- Hangs a discharge funnel under an elevator's arm, so that one person can take it off for washing without tools.
- Datum: the spout's axis and the arm's underside; x along the arm, y across it.
- Arm: outer faces at y ±260, with bottom flanges reaching in to y ±230. Its nose is at x -225, and the next floor sheet starts at x 226.
- M6 threads for thumb screws in the arm's outer faces, at x ±160 and 32 above the datum
- Funnel: welded on below. Its top is 430 x 500 inside, with 35 mm corners, in 1.2 mm sheet.
- Load: 3 kg of funnel and spout, and 27 kg of product if the outlet blocks (22.5 litres of salt at 1.2 kg a litre)
- Product falls through at 83 litres a minute. No upward edge may catch it at the funnel's joint.
- 200 a year, for dry food plants

Everything below the arm hangs on this frame: (27 + 3) x 9.81 = 294 N, or 74 N for each of four thumb screws.

It is one piece of 2 mm stainless 304, laser-cut, with four tabs bent up. The tabs are 30 wide and lie against the outside of the arm, where a hand reaches the screws. Their 6.6 mm holes sit 32 mm above the plate. The load goes through the screws sideways, so the funnel can't drop when one works loose.

The plate is 450 x 516 and lies flat under the arm's flanges, with 1 mm to the next floor sheet. Its opening is 426 x 496, 2 mm smaller than the funnel's inside on each side. Product therefore drops past the welded joint instead of on to its edge. Across the arm the opening's edges lie 18 mm behind those of the flanges, so the frame catches nothing there.

The part in FreeCAD (millimetres):

```python
"""Funnel frame."""

import FreeCAD as App
import Part
from FreeCAD import Vector
from math import sqrt

CLEAR = {4: 4.5, 5: 5.5, 6: 6.6, 8: 9, 10: 11, 12: 13, 14: 15, 16: 17}
HALF = 260
SIDE_T = 2
INSIDE = HALF - SIDE_T
ARM_NOSE = -1990
ARM_BOTTOM = 3520
FUNNEL_X, FUNNEL_HALF = -1765, (215, 250)
FUNNEL_CORNER = 35
FUNNEL_LAND = 2  # the frame overhangs the funnel's inside
FUNNEL_FRAME = FUNNEL_X - ARM_NOSE
THUMB_PITCH, THUMB_Z, TAB_W = 320, 3552, 30


def rounded_plate(half_x, half_y, radius):
    """A plate with round corners, its top at z = 0."""
    plate = Part.makeBox(2 * half_x, 2 * half_y, SIDE_T, Vector(-half_x, -half_y, -SIDE_T))
    corners = [e for e in plate.Edges if abs(e.Vertexes[0].Z - e.Vertexes[1].Z) > SIDE_T / 2]
    return plate.makeFillet(radius, corners)


def folded_tab(x, height):
    """A tab bent up from the plate's edge at +y, with its thumb screw hole."""
    start = x - TAB_W / 2

    def bend(radius):
        """Quarter circle from the plate up to the tab."""
        d = radius / sqrt(2)
        return Part.Arc(
            Vector(start, INSIDE, SIDE_T - radius),
            Vector(start, INSIDE + d, SIDE_T - d),
            Vector(start, INSIDE + radius, SIDE_T),
        ).toShape()

    upright = Part.makePolygon([
        Vector(start, HALF + SIDE_T, SIDE_T),
        Vector(start, HALF + SIDE_T, height),
        Vector(start, HALF, height),
        Vector(start, HALF, SIDE_T),
    ])
    root = Part.makeLine(Vector(start, INSIDE, 0), Vector(start, INSIDE, -SIDE_T))
    profile = Part.Wire([bend(2 * SIDE_T), *upright.Edges, bend(SIDE_T), root])
    sheet = Part.Face(profile).extrude(Vector(TAB_W, 0, 0))
    hole = Part.makeCylinder(CLEAR[6] / 2, 3 * SIDE_T, Vector(x, INSIDE, THUMB_Z - ARM_BOTTOM), Vector(0, 1, 0))
    return sheet.cut(hole)


tab = THUMB_Z - ARM_BOTTOM + TAB_W / 2
frame = rounded_plate(FUNNEL_FRAME, INSIDE, 5)
frame = frame.cut(rounded_plate(*(half - FUNNEL_LAND for half in FUNNEL_HALF), FUNNEL_CORNER))

tabs = [
    folded_tab(x, tab).rotated(Vector(0, 0, 0), Vector(0, 0, 1), angle)
    for x in (-THUMB_PITCH / 2, THUMB_PITCH / 2)
    for angle in (0, 180)
]

result = frame.multiFuse(tabs).removeSplitter()
Part.show(result)
```
